We need the upper plate of a drone's centre frame, 200 a year. It holds four arms against twist when one diagonal pair of rotors pushes harder than the other: up to 13 N each, 325 mm from the centre. A matching plate lies 15 mm below. Datum: rotors' centre, y to the tail, mm.

- Arms at 45°: M3 at 54 and 72 out, a 4 mm pin at 63, shared with the lower plate.
- Camera standoffs: M3 at (±16, −62) and (±16, −102).
- Flight board's rubber mounts: 4 mm necks at (±10.5, −67.5) and (±10.5, −88.5), grooved for 1.5.
- Covers: M3 at (±40, −92), (±27, −48), (±50, −10), (±48, 90); 3 mm pegs at (±27, −41.5), (±48, 83.5).
- Keep open: a 26 circle at the centre for capacitors, the battery joints at (−8.5, 31.5), and the flight board's leads, up to 2.2 thick, which rise at (11, −43), (±41, −76) and (0, −112).
- Battery, about 0.65 kg: the rear cover's ribs set it on the plate along x = ±31.5 from y = −32 to 42, and along y = 42 between them.

Room: 114 wide, y −115 to 100, narrowing ahead of y = −78 to 84 at y = −105, and behind y = 93 to 108 at y = 100.

Uneven thrust tries to rack the frame, so the plate keeps two broad diagonals that run from arm to arm and cross round the centre hole. A plain ring would have to resist the same load by bending in its corners.

The rubber mounts' grooves ask for 1.5 mm sheet. In 6061 that is enough: a rotor's lift arrives as 13 × 262 / 16.5 = 206 N in the plane, which would press on a 4 mm pin hole with 34 MPa at most.

Windows between the diagonals and round the nose take out mass where little load passes. One of them, behind the centre, leaves the battery joints open. Three others let the flight board's leads through, and the fourth lead rises ahead of the plate. The strip left at y = 42 carries the battery's rear rib. The two side ribs find no metal from y = −14 to 14, where they cross windows. They bridge these gaps: of the battery's 6.4 N, spread over 211 mm of rib, each 28 mm gap takes 6.4 × 28 / 211 = 0.85 N. The nose keeps metal round the four standoffs and the rubber mounts.

The plate is 111 wide and runs from y = −107 to 96, inside the covers' opening. Peg holes are 3.6, so that a printed peg enters freely. Laser cutting makes everything except the pin holes. Those are drilled in a jig shared with the lower plate, then the part is anodised.

The part in CadQuery (millimetres):

```python
"""Top plate. Two broad diagonals tie opposite arms together, so that the frame does not rack in a turn; its nose carries the camera's standoffs"""

import math
import cadquery as cq

ARM_ANGLES = (225, 315, 45, 135)  # front left, front right, rear right, rear left, to one who faces the nose
ROOT_SCREWS_AT = (54, 72)
ROOT_PIN_AT = 63
ROOT_PIN_D = 4
PLATE = 1.5
M3_CLEAR = 3.2
SNUG = 0.3
COVER_SCREWS = ((40, -92), (27, -48), (50, -10), (48, 90))  # two pairs in the front cover, two in the rear one
COVER_PEGS, PEG_D = ((27, -41.5), (48, 83.5)), 3  # a pair in the front cover, a pair in the rear one
TOP_PLATE = ((20, -107, 4), (45, -95, 5), (55.5, -72, 10), (55.5, 96, 6))
TOP_WINDOWS = (((10, -102, 2), (6, -92, 4), (6, -62, 3)), ((10, -56, 3), (20, -44, 4), (20, -40, 3), (6, -28, 4)), ((18, 27, 3), (19, 38, 3)),
               ((24, 45, 4), (38, 55, 10), (49, 63, 3), (49, 77, 3), (41.5, 79, 3), (41.5, 91, 6)))  # on the centre line
TOP_SIDE_WINDOWS = (((20, -98, 3), (33, -92, 3), (35, -86, 2), (43, -85, 3), (50.5, -70, 4), (50.5, -60, 2), (36, -56, 6), (20, -67, 4)),
                    ((28, -10, 5), (45, -29, 2), (50.5, -29, 2), (50.5, -17, 2), (44, -15, 3), (44, -5, 3), (50.5, -3, 2), (50.5, 34, 2), (28, 10, 5)))
CENTRE_HOLE = 26  # in both plates: for cooling air, and round the capacitors
FLIGHT_Y = -78
MOUNTS = (21, 21)
MOUNT_NECK = 4
GIMBAL_Y = -82
COUPLING_HOLES = (32, 40)


def corner(a, b, c, radius):
    """Start, middle and end of the arc that rounds the corner b."""
    u, v = (b - a).normalized(), (c - b).normalized()
    half = u.getAngle(v) / 2
    reach = radius * math.tan(half)
    return b - u * reach, b + (v - u).normalized() * (radius * (1 / math.cos(half) - 1)), b + v * reach


def rounded(corners):
    """A closed outline through corners (x, y, radius)."""
    spots = [cq.Vector(x, y) for x, y, _ in corners]
    turns = [corner(spots[k - 1], spots[k], spots[(k + 1) % len(spots)], c[2]) for k, c in enumerate(corners)]
    outline = cq.Workplane("XY").moveTo(turns[-1][-1].x, turns[-1][-1].y)
    for start, middle, end in turns:
        outline = outline.lineTo(start.x, start.y).threePointArc((middle.x, middle.y), (end.x, end.y))
    return outline.close()


def whole(half):
    """Both halves of an outline."""
    return [*half, *((-x, y, r) for x, y, r in reversed(half))]


def pairs(spots):
    """Each spot on the left and on the right."""
    return [(side * x, y) for x, y in spots for side in (-1, 1)]


def grid(size, y=0):
    """The corners of a rectangle on the centre line."""
    return pairs([(size[0] / 2, y - size[1] / 2), (size[0] / 2, y + size[1] / 2)])


def on_arm(angle, along, across=0):
    """x and y of a place on an arm."""
    c, s = math.cos(math.radians(angle)), math.sin(math.radians(angle))
    return along * c - across * s, along * s + across * c


ROOT_HOLES = [on_arm(angle, at) for angle in ARM_ANGLES for at in ROOT_SCREWS_AT]
ROOT_PINS = [on_arm(angle, ROOT_PIN_AT) for angle in ARM_ANGLES]

plate = rounded(whole(TOP_PLATE)).extrude(PLATE)
for half in TOP_WINDOWS:
    plate = plate.cut(rounded(whole(half)).extrude(PLATE))
for window in TOP_SIDE_WINDOWS:
    opening = rounded(window).extrude(PLATE)
    plate = plate.cut(opening).cut(opening.mirror("YZ"))
for spots, d in ((ROOT_HOLES + pairs(COVER_SCREWS) + grid(COUPLING_HOLES, GIMBAL_Y), M3_CLEAR), (ROOT_PINS, ROOT_PIN_D),
                 (grid(MOUNTS, FLIGHT_Y), MOUNT_NECK), (pairs(COVER_PEGS), PEG_D + 2 * SNUG), ([(0, 0)], CENTRE_HOLE)):
    plate = plate.cut(cq.Workplane("XY").pushPoints(spots).circle(d / 2).extrude(PLATE))

result = plate
```
